- Sits between a kitchen timer's main board and its LCD, and carries the start key's small board.
- Datum: main board's face, z towards the LCD, y up, x 0 on the middle line.
- Main board: two 2.5 mm holes at (±4, 19.5).
- LCD: 31 × 24 mm, centre y -1.5, back at z 7.5, in a pocket of 31.4 × 24.4 mm that is open at the top.
- Contact strip: 26 × 2 mm at y -12.5, passing from board to glass, to be held upright.
- Foam: 26 × 3 mm and 3 mm thick, at y 9, pressing on the glass when squeezed by a third.
- Start board: 22 × 10 × 1.6 mm, face centred at y 18.3, z 5.3, tilted 30° to face upwards. It is put in without screws, with two leads at its back.
- Start key: 10 N square to that board, up to 8.3 mm off centre.
- 100,000 a year, indoors.

Strip, foam and small board each need a seat in a fixed place, and one ABS moulding gives all three. Its back is flat on the main board, which is also where the mould parts.

The frame is 7.2 mm high and so stays 0.3 mm behind the glass: the foam carries the LCD, not the plastic. A step at z 5.5 leaves the foam 2 mm. A notch of 26.4 × 2.4 mm holds the strip upright.

The start board lies on two ramps, 2.4 mm wide, with room beside them for the leads. Of the 10 N, 5 N pushes along the main board. Two 2 mm pegs take it at 5 / 6.3 = 0.8 MPa.

Two arms, 1.4 mm thick at the foot, snap over the board's ends with 0.5 mm barbs. A press 8.3 mm out lies beyond the ramps, which end at 5.2 mm, and tries to tip the board. The far barb holds it with 10 × 3.1 / 16 = 2 N.

The part in CadQuery (millimetres):

```python
"""LCD support."""

import math

import cadquery as cq

LEAN = 15
SIDES = (-1, 1)
WALL = 1.5
DRAFT = 1
FIT, PLAY, ROOM, CORNER = 0.1, 0.2, 0.3, 0.5
RECESS_Z = 19.5
BEZEL = 0.8
WEDGE_Z = 13
START_LEAN = 45
START = cq.Location((0, 0, 0), (1, 0, 0), LEAN - START_LEAN) * cq.Location((0, 9, 25.6))
KEY_RISE = 4.5
BOARD_Z = WEDGE_Z - KEY_RISE
BOARD_T = 1.6
TOP_W, TOP_H = 22, 10
LCD_W = 31
LCD_H = 24
GLASS = 1.1
LENS_T = 0.5
LENS_Z = RECESS_Z - BEZEL - LENS_T
LCD_Y, LCD_Z = -1.5, LENS_Z - GLASS  # z of the face that carries the contacts
ZEBRA_L = 26
ZEBRA_T = 2
ZEBRA_Y = LCD_Y - (LCD_H - ZEBRA_T) / 2
BAR = 2
SUPPORT_H = LCD_Z - GLASS - ROOM - BOARD_Z
FOAM_L, FOAM_W, FOAM_H, FOAM_GAP = 26, 3, 3, 2  # squeezed by a third
FOAM_Y, FOAM_Z = LCD_Y + (LCD_H - FOAM_W) / 2, LCD_Z - GLASS - FOAM_GAP
RAMP_X, RAMP_Y, RAMP_W, RAMP_L, NEST_FLARE = 4, 17, 2.4, 14, 33
PEGS, PEG_D, PEG_H = [(side * RAMP_X, 19.5) for side in SIDES], 2, 1.5
CLIP_T, CLIP_L, CLIP_W, CLIP_H = 1.4, 11, 2.5, 1.5  # two spring arms hold the top board
CLIP_X, CLIP_Y = TOP_W / 2 + ROOM + CLIP_T / 2, 15.5
CLIP = [(FIT, FIT), (-0.5, FIT), (-0.5, 0.4), (0.7, 2.4), (0.7, -10), (0.25, -10)]  # x, z from the board's end

top_board = cq.Plane(cq.Location((0, 0, -BOARD_Z)) * START * cq.Location((0, 0, -KEY_RISE)))

# frame behind the LCD, notched for the zebra strip
outline = (
    cq.Sketch()
    .push([(0, LCD_Y)])
    .rect(LCD_W, LCD_H)
    .reset()
    .push([(0, ZEBRA_Y)])
    .rect(ZEBRA_L + 2 * PLAY, ZEBRA_T + 2 * PLAY, mode="s")
    .reset()
    .push([(side * RAMP_X, RAMP_Y) for side in SIDES])
    .rect(RAMP_W, RAMP_L)
    .reset()
    .push([(side * CLIP_X, CLIP_Y) for side in SIDES])
    .rect(CLIP_T, CLIP_L)
    .reset()
    .clean()
    .vertices()
    .fillet(CORNER)
    .reset()
)
support = cq.Workplane("XY").placeSketch(outline).extrude(SUPPORT_H, taper=DRAFT)

opening = (
    cq.Sketch()
    .rect(LCD_W - 2 * WALL, LCD_H - ZEBRA_T - BAR - FOAM_W)
    .vertices()
    .fillet(BAR / 2)
    .reset()
)
support = support.cut(
    cq.Workplane("XY", origin=(0, LCD_Y + (ZEBRA_T + BAR - FOAM_W) / 2, 0))
    .placeSketch(opening)
    .extrude(SUPPORT_H, taper=-DRAFT)
)

# rebate for the foam
support = support.cut(
    cq.Workplane("XY", origin=(0, FOAM_Y, FOAM_Z - BOARD_Z))
    .rect(FOAM_L + 2 * PLAY, FOAM_W + BAR)
    .extrude(FOAM_H)
)

# the top board lies in a nest in the two ramps
support = support.cut(
    cq.Workplane(top_board)
    .workplane(offset=-BOARD_T)
    .rect(2 * (RAMP_X + RAMP_W), TOP_H + PLAY)
    .extrude(KEY_RISE, taper=-NEST_FLARE)
)

# the arms' barbs snap over its ends
barb_outline = cq.Wire.makePolygon(
    [top_board.origin + cq.Vector(TOP_W / 2 + x, 0, z) for x, z in CLIP], close=True
)
barb = cq.Solid.extrudeLinear(cq.Face.makeFromWires(barb_outline), top_board.yDir * CLIP_W)
support = support.union(cq.Workplane(obj=barb).mirror("YZ", union=True))

# trim the arms and ramps above the top board, and the barbs below the frame
support = support.cut(
    cq.Workplane(top_board).workplane(offset=CLIP_H).rect(2 * LCD_W, 3 * LCD_H).extrude(LCD_H)
)
support = support.cut(cq.Workplane("XY").rect(2 * LCD_W, 3 * LCD_H).extrude(-LCD_H))

# pegs pass the start key's thrust into the main board
peg_tip = PEG_D / 2 - PEG_H * math.tan(math.radians(DRAFT))
for x, y in PEGS:
    support = support.union(
        cq.Workplane(
            obj=cq.Solid.makeCone(
                PEG_D / 2, peg_tip, PEG_H, cq.Vector(x, y, 0), cq.Vector(0, 0, -1)
            )
        )
    )

result = support
```
